Three of these beams tie together the side rails of a small indoor robot, whose facing walls are 114.3 mm apart; a block 33.35 mm square sits inside each end, with 6-32 threads in its front and rear faces, 5.58 mm from the rail and 13.47 mm above and below the beam's mid-height. One of them carries on its top an arm post centred 38.1 mm from the beam's middle, whose collar has four 4-40 threads on a 15 mm square and brings up to 1.7 N m fore and aft. Accessories need 12.7 mm holes every 19.05 mm, with 6-32 clearance holes on circles of 19.56 and 38.1 mm, motor leads must pass through from front to rear, and 300 are needed a year.

The end blocks, the leads and the accessories all suit an open channel. I take 38.1 mm square 6061-T6 channel with a 2.29 mm wall, which leaves 33.52 mm inside for the 33.35 mm block. It is sawn to 114.3 mm and drilled on three faces, so a lead can pass straight through both walls.

The accessory pattern also supplies the holes for the end blocks. Only the post needs its own: four 3.0 mm holes on the 15 mm square, countersunk from inside the channel, so that the screws' cones centre the collar. They replace the eight pattern holes that would leave no metal beside them. The post's 1.7 N m pulls two screws with 1.7 / (2 × 0.015) = 57 N each. The countersink is 1.55 mm deep and leaves 0.74 mm of straight wall under it.

All three beams get the post's holes, though only one carries a post. One part number is simpler than two.

The model, in CadQuery:

```python
"""Cross member, drawn upside down: the web on z = 0 is the beam's top. x counts from one end."""

import math
import cadquery as cq

INCH = 25.4
SMALL_HOLE, SINK_D, SINK_ANGLE = 3.0, 5.7, 82.0  # seat of a 4-40 flat head, ASME B18.6.3
CHANNEL = 1.5 * INCH
WALL = 2.29
PITCH = 0.75 * INCH
BIG_HOLE, HOLE = 12.7, 3.6
LINK_HOLE = 4.1
HUB_R = 0.77 * INCH / 2  # 0.770 in hub pattern
HUB_XY = HUB_R * math.cos(math.radians(45))
WIDE_XY = PITCH * math.cos(math.radians(45))  # 1.5 in hub pattern
CROSS_L = 6 * PITCH
POST_X = 2 * PITCH
COLLAR_XY = 7.5


def square(half):
    return [(-half, -half), (half, -half), (half, half), (-half, half)]


COLLAR_HOLES = square(COLLAR_XY)


def pattern_holes(cells, stations):
    """The channel pattern about the x axis as (x, y, diameter): what lies between the large holes, and what stands at them."""
    holes = []
    for k in cells:
        holes += [(k * PITCH + x, s * xy, HOLE) for xy in (HUB_XY, WIDE_XY) for x in (xy, PITCH - xy) for s in (-1, 1)]
        holes.append(((k + 0.5) * PITCH, 0, LINK_HOLE))
    for k in stations:
        holes += [(k * PITCH, 0, BIG_HOLE), (k * PITCH, HUB_R, HOLE), (k * PITCH, -HUB_R, HOLE)]
    return holes


def channel_holes(length):
    count = round(length / PITCH)
    return pattern_holes(range(count), range(1, count))


POST_HOLES = [(CROSS_L / 2 + POST_X + x, y) for x, y in COLLAR_HOLES]
DECK_HOLES = [h for h in channel_holes(CROSS_L) if all(math.dist(h[:2], p) > SINK_D for p in POST_HOLES)]


def drill(body, plane, holes):
    for d in sorted({h[2] for h in holes}):
        body = body.copyWorkplane(plane).pushPoints([h[:2] for h in holes if h[2] == d]).hole(d)
    return body


def channel(length, web_holes, side_holes):
    """Along x, the web on z = 0, open upward."""
    inside = (
        cq.Workplane("XY", origin=(0, 0, WALL))
        .box(length, CHANNEL - 2 * WALL, CHANNEL, centered=(False, True, False))
    )
    body = cq.Workplane("XY").box(length, CHANNEL, CHANNEL, centered=(False, True, False)).cut(inside)
    body = drill(body, cq.Workplane("XY", origin=(0, 0, WALL)), web_holes)
    return drill(body, cq.Workplane("XZ", origin=(0, -CHANNEL / 2, CHANNEL / 2)), side_holes)


result = (
    channel(CROSS_L, DECK_HOLES, channel_holes(CROSS_L))
    .copyWorkplane(cq.Workplane("XY", origin=(0, 0, WALL)))
    .pushPoints(POST_HOLES)
    .cskHole(SMALL_HOLE, SINK_D, SINK_ANGLE)
)
```
